Technicians reach a robot's head wiring through a hand hole under the crown; this part closes it and completes the head's shape. Datum: the head's middle, y rearwards, z up.

The head's surface is a row of ellipses. Half depth and half height are 110 and 103 at x 0, 99 and 92 at x 62, 85 and 80 at x 94. The shell below ends on a line that, seen from the side, runs level at z 80 from y −36 to 46, then falls towards (−150,16) in front and (150,−20) behind, with corners rounded to 100 mm. Two magnet bosses, made separately, are bonded under the crown at (±70,0). It is lifted off by hand, without tools, and must weigh little, since it sits 1.5 m up. 300 a year.

The whole cap lies above the head's widest level, so its walls lean inwards everywhere and it comes straight off a one-sided tool. That makes thermoformed ABS the cheap route at 300 a year. The female tool gives the visible outside its exact shape.

The wall is 3 mm, enough for a small domed part that is handled only by its edge. After forming, the rim is milled down to the seam. It follows the head shell's line at a distance of 0.5 mm, an even gap that lets the cap drop in without rubbing the paint. This cut meets the sloping outside at only about 24° at the sides and 34° at front and rear, which alone would leave a sharp edge that chips and can cut the hand that lifts it. The rim is therefore bevelled all round, 1.3 mm back along both faces, to a flat at least 0.5 mm wide, with its corners sanded round before painting; the gap under the rim stays 0.5 mm, but measured along the outside the seam widens from about 1.2 to 2.5 mm at the sides and from 0.9 to 2.2 mm at front and rear.

The cap itself has no holes, ribs or clips. The magnet bosses find a smooth inner face to bond to, and the outside stays unbroken.

The part in CadQuery (millimetres):

```python
"""Crown cover."""

import math
import cadquery as cq

WALL = 3
HEAD_ROWS = [(0, 110, 103), (30, 107, 100), (62, 99, 92), (94, 85, 80), (136, 57, 57)]
CROWN_Z = 80
CROWN_LINE = [(-150, -150), (150, -150), (150, -20), (46, CROWN_Z), (-36, CROWN_Z), (-150, 16)]
CROWN_RADIUS = 100


def eased(rows, count):
    """So many rows at even steps, on curves that pass through the given ones and never overshoot them."""
    steps = [math.dist(a, b) for a, b in zip(rows, rows[1:])]
    rates = [[(v - u) / h for u, v in zip(a, b)] for a, b, h in zip(rows, rows[1:], steps)]
    slopes = [rates[0], *([2 * p * q / (p + q) if p * q > 0 else 0 for p, q in zip(a, b)] for a, b in zip(rates, rates[1:])), rates[-1]]
    out = []
    for i in range(count):
        s, k = i * sum(steps) / (count - 1), 0
        while k < len(steps) - 1 and s > steps[k]:
            s, k = s - steps[k], k + 1
        t, h = s / steps[k], steps[k]
        out.append([(1 + 2 * t) * (1 - t) ** 2 * a + t * (1 - t) ** 2 * h * p + t * t * (3 - 2 * t) * b + t * t * (t - 1) * h * q
                    for a, b, p, q in zip(rows[k], rows[k + 1], slopes[k], slopes[k + 1])])
    return out


def head_rings():
    rows = [(-x, y, z) for x, y, z in HEAD_ROWS[:0:-1]] + HEAD_ROWS
    angles = [math.radians(-30) + math.tau * k / 16 for k in range(16)]
    return [[cq.Vector(x, y * math.cos(t), z * math.sin(t)) for t in angles] for x, y, z in eased(rows, 11)]


def skin(depth=0):
    """The solid lofted through the head's rings, or what lies a depth under its surface. Its ends run past the piece."""
    rings, wires = head_rings(), []
    for i, ring in enumerate(rings):
        before, after = rings[max(i - 1, 0)], rings[min(i + 1, len(rings) - 1)]
        points = []
        for k, p in enumerate(ring):
            along = after[k] - before[k]
            normal = (ring[(k + 1) % len(ring)] - ring[k - 1]).cross(along).normalized()
            shift = normal * -depth
            if i in (0, len(rings) - 1):  # the end rings stay flat
                shift = shift - along * (shift.x / along.x)
            points.append(p + shift)
        edge = cq.Edge.makeSpline(points, periodic=True, parameters=list(range(len(points) + 1)))
        wires.append(cq.Wire.assembleEdges([edge]))
    return cq.Solid.makeLoft(wires)


CROWN_GAP = 0.5
CROWN_BEVEL = 1.3  # back from the rim's sharp edge, along both faces

# the seam line's outline, grown by the gap, drawn right through the robot
below = (
    cq.Workplane("YZ")
    .workplane(offset=-400)
    .polyline(CROWN_LINE)
    .close()
    .offset2D(CROWN_GAP, "intersection")
    .extrude(800)
    .edges("|X")
    .edges(">Z")
    .fillet(CROWN_RADIUS + CROWN_GAP)
)

cover = cq.Workplane(obj=skin()).cut(below)
cover = cover.faces("%BSPLINE").edges().chamfer(CROWN_BEVEL)  # the outside's edge, which hands hold
cover = cover.cut(cq.Workplane(obj=skin(WALL)))

result = cover
```
